Along each side of a four-wheel robot's chassis, a beam holds two wheel drives 457.2 mm apart, standing on a floor 33 mm below the axle line, between end walls 552.7 mm apart with 4 mm inside bend radii. It is welded to the floor and the end walls. Taking the outer face as datum, each drive has a bearing housing on that face (46 mm spigot, 3 mm long, four M6 on 58 mm) and a gear motor whose face lies 25.4 mm behind it (25 mm pilot, four M4 on 35 mm), while a 34 mm clamp collar turns between 5.5 and 18.5 mm behind it, with a screw to be reached from above, 12 mm to the left of each axle as seen from outside and 12 mm deep. An electronics tray bolts on with M6 at axle height, 89 mm either side of the middle; each motor reacts 11 N m, and 120 are needed a year.

The clamp needs a hollow between two walls, and the two bolting faces are 25.4 mm apart. Standard 76.2 x 25.4 x 3.175 mm tube gives both, so I saw 6061-T6 tube to 551.9 mm and mill the rest. The lower corners are rounded 4.5 mm to clear the floor's bends.

Each axle has a 46 mm bore in the outer wall and a 25 mm bore in the inner one, cut in one set-up so that they line up. The large bore also lets the motor screws in from outside. They carry 11 N m / (4 x 17.5 mm) = 157 N each.

Through bolts would squeeze the tube flat. Their holes are 6.6 mm in the outer wall but 9.7 mm in the inner one, so a spacer slides in and bears on the outer wall. A 12 mm hole in the top over each clamp screw admits the key.

The model, in build123d:

```python
"""Side member. Lies along x with its outer face on z = 0 and its axles on y = 0."""

from build123d import *

WHEELBASE = 457.2
TYRE_D = 262  # over the lugs of a nominal 10 inch tyre
AXLE_Z = TYRE_D / 2
CLEARANCE = 95  # under the chassis
M4_HOLE = 4.5
M6_HOLE = 6.6
LEAD_IN = 0.5
FIT_PLAY = 0.4  # at each end of what goes between or over two folded walls
CHASSIS_L = 558.8
PAN_T = 3.04
FLOOR_Z = CLEARANCE + PAN_T
MEMBER_H, MEMBER_W, MEMBER_WALL = 76.2, 25.4, 3.175  # section
MEMBER_L = CHASSIS_L - 2 * (PAN_T + FIT_PLAY)
MEMBER_CORNER = 4.5  # clears the pan's bends
SPIGOT_BORE = 46  # centres the bearing housing and admits the motor screws
KEY_HOLE = 12  # over each axle's clamp screw, which is seen past the key
TRAY_BOLT_Y = 89
SPACER_L = MEMBER_W - MEMBER_WALL
SPACER_HOLE = 9.7
PILOT_BORE = 25
MOTOR_PCD = 35
HOUSING_PCD = 58
CLAMP_Z = -12
CLAMP_SCREW_Y = 12
SIDES = (-1, 1)
MEMBER_FOOT = FLOOR_Z - AXLE_Z

axles = [(s * WHEELBASE / 2, 0) for s in SIDES]
with BuildPart() as member:
    with BuildSketch(Plane.YZ):
        with Locations((MEMBER_FOOT + MEMBER_H / 2, -MEMBER_W / 2)):
            Rectangle(MEMBER_H, MEMBER_W)
            Rectangle(MEMBER_H - 2 * MEMBER_WALL, MEMBER_W - 2 * MEMBER_WALL, mode=Mode.SUBTRACT)
    extrude(amount=MEMBER_L / 2, both=True)
    with BuildSketch() as outline:
        with Locations((0, MEMBER_FOOT)):
            Rectangle(MEMBER_L, 2 * MEMBER_H, align=(Align.CENTER, Align.MIN))
        fillet(outline.vertices().group_by(Axis.Y)[0], MEMBER_CORNER)
    extrude(amount=-MEMBER_W, mode=Mode.INTERSECT)
    with Locations(*axles):
        CounterSinkHole(SPIGOT_BORE / 2, SPIGOT_BORE / 2 + LEAD_IN, MEMBER_W / 2, 90)
        with PolarLocations(MOTOR_PCD / 2, 4, 45):
            Hole(M4_HOLE / 2)
    with Locations(*[Location((x, y, -MEMBER_W), (180, 0, 0)) for x, y in axles]):
        CounterSinkHole(PILOT_BORE / 2, PILOT_BORE / 2 + LEAD_IN, MEMBER_W / 2, 90)
        with PolarLocations(HOUSING_PCD / 2, 4, 45):
            CounterBoreHole(M6_HOLE / 2, SPACER_HOLE / 2, SPACER_L)
    with Locations(*[Location((s * TRAY_BOLT_Y, 0, -MEMBER_W), (180, 0, 0)) for s in SIDES]):
        CounterBoreHole(M6_HOLE / 2, SPACER_HOLE / 2, SPACER_L)
    with Locations(*[Location((x - CLAMP_SCREW_Y, MEMBER_FOOT + MEMBER_H, CLAMP_Z), (-90, 0, 0)) for x, _ in axles]):
        Hole(KEY_HOLE / 2, 2 * MEMBER_WALL)

result = member.part
```
